A duelling robot stops when a thin upright pin on its roof is pushed against a wire ring. We need the upright that carries this ring and conducts its 5 V signal down to a solder tag. The tag is 6 mm across, and its top is the datum. The ring's wire eye must lie 37.5 mm above it. From below, an M3 screw enters 6.2 to 7.7 mm; from above, another enters 4.7 mm and clamps the eye. The pin stands 10 mm in front of the upright's axis and can swing 2.6 mm toward it, so stay within 6 mm of the axis. A finger may push the top sideways with 5 N, and the ring should hardly move. Ten a year, used indoors.

A round bar, tapped M3 at both ends, covers everything asked: it conducts, it is stiff, and both clamped joints are metal on metal.

I choose 6 mm, the size of the tag below, so the whole end face bears. Round an M3 thread that still leaves 1.5 mm of wall. At the tapped foot, 5 N x 37.5 mm is 188 N mm on a section of 20 mm³, or about 9 MPa. The swinging pin's surface comes to 7 mm from the axis, which leaves 4 mm of air.

Both threads are 9 mm deep in holes of 11 mm, so the lower screw never bottoms, even at 7.7 mm, and the bar can go in either way up. Free-cutting steel suits the lathe: face to 37.5 mm, chamfer both ends 0.3 mm, drill and tap. It is blackened against rust, with the contact faces masked so that the signal gets through.

The part in FreeCAD (millimetres):

```python
"""Ring post."""

import FreeCAD as App
import Part
from FreeCAD import Vector

SHAFT_CHAMFER = 0.3
ROOF_Z = 163
RING_POST_D = 6
RING_Z = 205
RING_THREAD_L = 9
BASE_INSERT_L = 4
WASHER_T = 0.5
TAG_Z = ROOF_Z + BASE_INSERT_L
SWITCH_Z = TAG_Z + WASHER_T
RING_POST_L = RING_Z - SWITCH_Z
Z = Vector(0, 0, 1)


def rod(d, start, way, length):
    """A boss or a hole that runs from start along way."""
    return Part.makeCylinder(d / 2, length, Vector(*start), way)


def plain_bar(d, start, end):
    bar = rod(d, (0, 0, start), Z, end - start)
    rims = [e for e in bar.Edges if isinstance(e.Curve, Part.Circle)]
    return bar.makeChamfer(SHAFT_CHAMFER, rims)


post = plain_bar(RING_POST_D, 0, RING_POST_L)
for z, way in ((0, Z), (RING_POST_L, Vector(0, 0, -1))):
    post = post.cut(rod(2.5, (0, 0, z), way, RING_THREAD_L + 2))
    post = post.cut(rod(3, (0, 0, z), way, RING_THREAD_L))

result = post
Part.show(result)
```
